Fingers lift and draw a latch's flat bar by this small pin, which also stops the door from sliding open. It stands on the front face of the bar, 2 mm stainless strip, in a 4.5 mm hole countersunk to 6 mm at 90 degrees from behind. Nothing may stand proud there, as the bar's back sweeps over other plates. When latched, a tongue on the door lies beside the pin, its edge 3.7 mm from the pin's axis. The tongue's underside is 1.1 mm above the bar's front face at the pin, and its top rises to 3.6 mm at the tip, which the pin passes as the bar is lifted. The door pulls this edge against the pin with 300 N. The pin may stand at most 10.8 mm above the bar. It is handled bare in damp rooms, so no coating may flake off. The yearly need is 200,000.

The tongue's edge is 3.7 mm from the axis, so a straight pin thick enough to grip would foul it. I give the pin a 6 mm neck, which leaves 0.7 mm, and a 9 mm head that passes above the tongue. The neck is 5 mm long, so the head clears the tongue's tip by about 1.4 mm. With a 3 mm head the pin stands 8 mm above the bar.

The neck's square shoulder seats on the bar, and the 4.5 mm tail is spun flush into the countersink. The tongue is 2 mm thick, so the pull acts at the middle of its edge, 2.1 mm above the seat: 630 N·mm on the tail gives 70 MPa in bending, with 19 MPa in shear.

It is cold headed from 5 mm 304 stainless wire, which needs no coating. The head is 1.8 wire diameters across, which heading in two blows can form. A 0.5 mm chamfer takes the sharp edge off the top for the fingers.

The model, in FreeCAD:

```python
"""Knob."""

import FreeCAD as App
import Part
from FreeCAD import Vector

T = 2
HEAD_D = 9
HEAD_H = 3
HEAD_CHAMFER = 0.5
HEAD_R = 0.2  # left under the head by the heading die
NECK_D = 6
KNOB_NECK = 5  # lifts the knob's head over the tongue
TAIL_D = 4.5
TAIL_SINK = 6  # the tails are spun flush into countersinks on an orbital riveter
neck = KNOB_NECK

spread = (TAIL_SINK - TAIL_D) / 2
profile = [
    (0, -T), (TAIL_SINK / 2, -T), (TAIL_D / 2, spread - T), (TAIL_D / 2, 0),
    (NECK_D / 2, 0), (NECK_D / 2, neck), (HEAD_D / 2, neck),
    (HEAD_D / 2, neck + HEAD_H), (0, neck + HEAD_H), (0, -T),
]
wire = Part.makePolygon([Vector(x, 0, z) for x, z in profile])
rivet = Part.Face(wire).revolve(Vector(0, 0, 0), Vector(0, 0, 1), 360)

rivet = rivet.makeFillet(
    HEAD_R, [e for e in rivet.Edges if abs(e.CenterOfMass.z - neck) < 0.1]
)
rivet = rivet.makeChamfer(
    HEAD_CHAMFER,
    [e for e in rivet.Edges if abs(e.CenterOfMass.z - (neck + HEAD_H)) < 0.1],
)

result = rivet
Part.show(result)
```
